Where a pipette's handle ends, its two half shells have to be held together round the inner frame. There is no room for screws. Take the end of the handle's 25 mm round body as zero. The shells go on as a split cone, 23.2 mm across at 0 and 21.7 mm at 3 mm. The frame inside offers a male thread, M19 x 0.75, from 3 to 6.5 mm. Below that a blue sleeve moves: its rim is 21.2 mm across and rests at 8.3 mm, it drops by up to 5 mm when a tip is ejected, and the gap above it should never show. At 15.5 mm the sleeve is 21 mm across. The part is fitted by hand, is wiped with 70% ethanol, and lies where fingers touch it. Build rate: 5,000 a year.

A threaded ring with a conical mouth does the job: as it is screwed up the frame, the cone pulls both shells inward. The mouth has the same slope as the split cone and starts 0.3 mm short of the handle's body, so it tightens on the cone and not on the end face.

The ring is 15.2 mm long and narrows from 25 to 23.6 mm, in line with the body above. An inner rib carries the thread from 3.6 to 6.3 mm. Below it a skirt of 21.6 to 21.8 mm bore reaches down to 15.5 mm. The sleeve's rim drops to 13.3 mm at most, so it stays covered.

It is moulded in PP, which stands ethanol, on a core that unscrews from the thread. Two small dogs under the rib keep the ring from turning with the core; they end 0.6 mm above the sleeve's rim. The outer edges are rounded to 0.4 mm for the fingers.

The model, in CadQuery:

```python
"""Ring. Stations (_X, RING_RIB, RING_END) run from the top of the pipette's head toward the tip; the handle's body ends at 139.
The solid's z = 0 is the ring's upper end, 0.3 mm below the end of that body, and z points to the tip."""

import cadquery as cq

VESTIGE = 0.6
NECK_X = 142
NECK_D = 21.7
NECK_SLOPE = 0.25
RING_THREAD = 19
RING_X, RING_RIB, RING_END, RING_D = 139.3, (NECK_X + VESTIGE, 145.3), 154.5, (25, 23.6)
SLEEVE_X = 147.3


def neck_r(x):
    return NECK_D / 2 + NECK_SLOPE * (NECK_X - x)


profile = [
    (neck_r(RING_X), RING_X),
    (RING_D[0] / 2, RING_X),
    (RING_D[1] / 2, RING_END),
    (10.9, RING_END),
    (10.8, RING_RIB[1]),
    (RING_THREAD / 2, RING_RIB[1]),
    (RING_THREAD / 2, RING_RIB[0]),
    (neck_r(RING_RIB[0]), RING_RIB[0]),
]

ring = (
    cq.Workplane("XZ")
    .polyline([(r, x - RING_X) for r, x in profile])
    .close()
    .revolve(360, (0, 0, 0), (0, 1, 0))
    .edges("%CIRCLE")
    .filter(lambda e: e.radius() > 11.7)
    .fillet(0.4)
)

# dogs hold it while its core unscrews
dogs = (
    cq.Workplane("XY", origin=(0, 0, RING_RIB[1] - RING_X))
    .pushPoints([(-10.7, 0), (10.7, 0)])
    .rect(0.9, 3)
    .extrude(SLEEVE_X - 0.6 - RING_RIB[1], taper=1)
)

result = ring.union(dogs)
```
